The uppermost disc of fixed vanes in a vacuum pump comes in two loose halves, 0.5 mm thick and 106.8 mm across, on a rim 106.9 mm across and 1.8 mm high. This part holds that disc down and carries an O-ring (104 x 3 mm), which a housing shoulder nominally 9 mm above the disc must squeeze by 20 to 28%, to clamp the whole stack and stop gas leaking back behind it. The housing's bore is 110 mm, and 102 above the shoulder; blades 100 mm across spin inside, the stack's height differs by some tenths from pump to pump, and 1,500 pumps are built a year.

The O-ring is the spring that clamps the stack, so its squeeze must not depend on a dozen added tolerances. I make this ring in heights 0.2 mm apart, and the fitter picks one.

The nominal ring puts the O-ring's seat 6.7 mm above the disc. That leaves 2.3 mm under the shoulder, a squeeze of 0.7 mm or 23%. Half a step either way keeps it between 20 and 27%.

A lip, 1 mm high and sloped outside, stands at the inner edge and keeps the O-ring from slipping towards the blades. It stays 1.3 mm below the shoulder, so metal never takes the load. Underneath, a 107 mm skirt, 2 mm deep, holds the two halves in and centres the ring on the rim.

It is turned from 6061 tube with a 102 mm bore, 1 mm clear of the blades, and 109.8 mm outside.

CAD program (build123d, mm):

```python
"""Top spacer, from the lower edge of its skirt; the disc's upper face is at z = 2."""

from math import hypot
from build123d import *

def section(*points):
    """A turned piece as (diameter, z): along the bottom, up the outside, down the bore. A third number is a chamfer."""
    contour = []
    for k, (d, z, *chamfer_size) in enumerate(points):
        for d1, z1, *_ in (points[k - 1], points[(k + 1) % len(points)]) if chamfer_size else ():
            share = chamfer_size[0] / hypot((d1 - d) / 2, z1 - z)
            contour.append((d + (d1 - d) * share, z + (z1 - z) * share))
        if not chamfer_size:
            contour.append((d, z))
    return contour


STACK_PLAY = 0.2
STACK_D = 110
INLET_D = 102
NEST_D = 107
SKIRT_H = 2
SHEET = 0.5
LOWER_PITCH = 7.2
SPACER_D = STACK_D - STACK_PLAY
SHORT_H = SKIRT_H + LOWER_PITCH - SHEET
SPACER_LIP = 1
TOP_SPACER = section(
    (NEST_D, 0, 0.4), (SPACER_D, 0, 0.2), (SPACER_D, SHORT_H, 0.3), (INLET_D + 3 * SPACER_LIP, SHORT_H), (INLET_D + SPACER_LIP, SHORT_H + SPACER_LIP),
    (INLET_D, SHORT_H + SPACER_LIP), (INLET_D, SKIRT_H), (NEST_D, SKIRT_H))
contour = TOP_SPACER

with BuildPart() as solid:
    with BuildSketch(Plane.XZ):
        Polygon(*[(d / 2, z) for d, z in contour], align=None)
    revolve(axis=Axis.Z)

result = solid.part
```
